- Parts the two stages of a vane vacuum pump, carries the shaft between them and leads gas from the first to the second.
- Datum: shaft axis, x towards inlet, y up.
- First rotor's rear journal: 24.96 mm, 21.5 mm long, relieved for 2 mm, end chamfered 0.8 mm; 550 N at 1,440 rpm. The second rotor follows and mustn't rub on its end.
- First stator: 104 mm bore centred at (0,−8); gas arrives at (−22,52.5), slot 10 mm wide.
- Second stator: same bore position; gas enters at (38,47), 14 mm wide.
- Both stators: flat tops at y=62; M8 tie bolts (±49,66), (±40,−60); 6 mm dowels (10,−68), (−36,54).
- Ballast air at (−45,40) may only flow to the second stage: 6 mm ball, spring 6 × 9.1 mm resting on the second stator.
- Pressure oil: 4 mm gallery (−6,−68).
- Oil bath outside, 12–80 °C; box walls x ±63.
- 2,400 a year.

The journal decides the thickness. It is 21.5 mm long, so a 22 mm plate keeps its end 0.5 mm short of the second stage's face. Without the relief and the chamfer, 18.7 mm of it carries: 550 N / (25 × 18.7) ≈ 1.2 MPa, which suits oiled iron. The plate is sand-cast iron, so the bearing is simply bored in it and needs no bush. Both faces are ground, as a rotor runs against each.

Gas has to cross from one side of the shaft to the other. A 10 mm channel, 14 mm deep in the first stage's face, runs above the bore to a 14 mm through hole. It leaves 3.5 mm of sealing face over the bore and 4.5 mm under the stators' flat tops, and 8 mm of metal towards the second stage.

The ballast ball sits on a 4 mm hole in a 7.5 mm pocket that opens to the second stage, so pressure there shuts it. A plugged drilling from below brings oil from the gallery to the bearing.

CAD program (CadQuery, mm):

```python
"""Middle plate."""

from math import sqrt
import cadquery as cq


def pairs(*places):
    """Each place and its mirror image across the pump's middle."""
    return [(s * x, *rest) for x, *rest in places for s in (1, -1)]


BEARING_D = 25
MIDDLE_L = 22
STACK_X, STACK_TOP, STACK_BOTTOM, STACK_SADDLE = 59, 76, -76, 65
STACK_OUTLINE = [(18, STACK_BOTTOM), (25, -70), (50, -70), (50, -47), (STACK_X, -25), (STACK_X, 7), (56, 17), (56, 47), (STACK_X, 56), (STACK_X, STACK_TOP), (39, STACK_TOP), (37, STACK_SADDLE)]
TIE_BOLTS = pairs((49, 66), (40, -60))
DOWELS = [(10, -68), (-36, 54)]
DOWEL_D = 6
TRANSFER, TRANSFER_D, CROSSING_Y, OUTFLOW_X = (38, 47), 14, 52.5, -22
DISTRIBUTOR = (-6, -68)
BALLAST = (-45, 40)
MIDDLE_FEED_Z = 15
CHECK_SEAT = 4
BALL_D = 6
BALL_DEPTH = 10.8


def symmetric(right):
    return [*right, *[(-x, y) for x, y in right[::-1]], right[0]]


def stack_casting(length):
    """The outline that stators and plates share, drafted from a parting at half their length."""
    outline = (
        cq.Sketch()
        .polygon(symmetric(STACK_OUTLINE))
        .vertices().filter(lambda v: abs(v.Center().x) < 45).fillet(4)
        .reset()
        .vertices().filter(lambda v: abs(v.Center().x) > 45).fillet(9)
        .reset()
    )
    return (
        cq.Workplane("XY", origin=(0, 0, length / 2))
        .placeSketch(outline)
        .extrude(length / 2, taper=1)
        .mirror("XY", (0, 0, length / 2), union=True)
    )


def channel(start, end, width, depth):
    """A round-ended slot, to be cut into the end face at z = 0."""
    (x1, y), (x2, _) = start, end
    return (
        cq.Workplane("XY")
        .center((x1 + x2) / 2, y)
        .slot2D(abs(x2 - x1) + width, width)
        .extrude(depth)
    )


part = (
    stack_casting(MIDDLE_L)
    .copyWorkplane(cq.Workplane("XY", origin=(0, 0, MIDDLE_L)))
    # Tie bolts
    .pushPoints(TIE_BOLTS).hole(9)
    # Dowels
    .pushPoints(DOWELS).hole(DOWEL_D)
    # Plain bearing
    .pushPoints([(0, 0)]).hole(BEARING_D)
    # Transfer passage
    .pushPoints([TRANSFER]).hole(TRANSFER_D)
    # Oil gallery
    .pushPoints([DISTRIBUTOR]).hole(4)
    # Ballast check: seat and pocket
    .pushPoints([BALLAST])
    .cboreHole(CHECK_SEAT, 7.5, BALL_DEPTH + sqrt(BALL_D**2 - CHECK_SEAT**2) / 2)
)

# From the gallery up to the bearing's unloaded side; its mouth is plugged.
part = (
    part.copyWorkplane(cq.Workplane("XZ", origin=(0, STACK_BOTTOM, 0)))
    .pushPoints([(DISTRIBUTOR[0], MIDDLE_FEED_Z)])
    .cboreHole(5, 6, 7, depth=-STACK_BOTTOM - 9)
)

# Crossing between the stages
part = part.cut(channel((OUTFLOW_X, CROSSING_Y), (TRANSFER[0], CROSSING_Y), 10, 14))

result = part
```
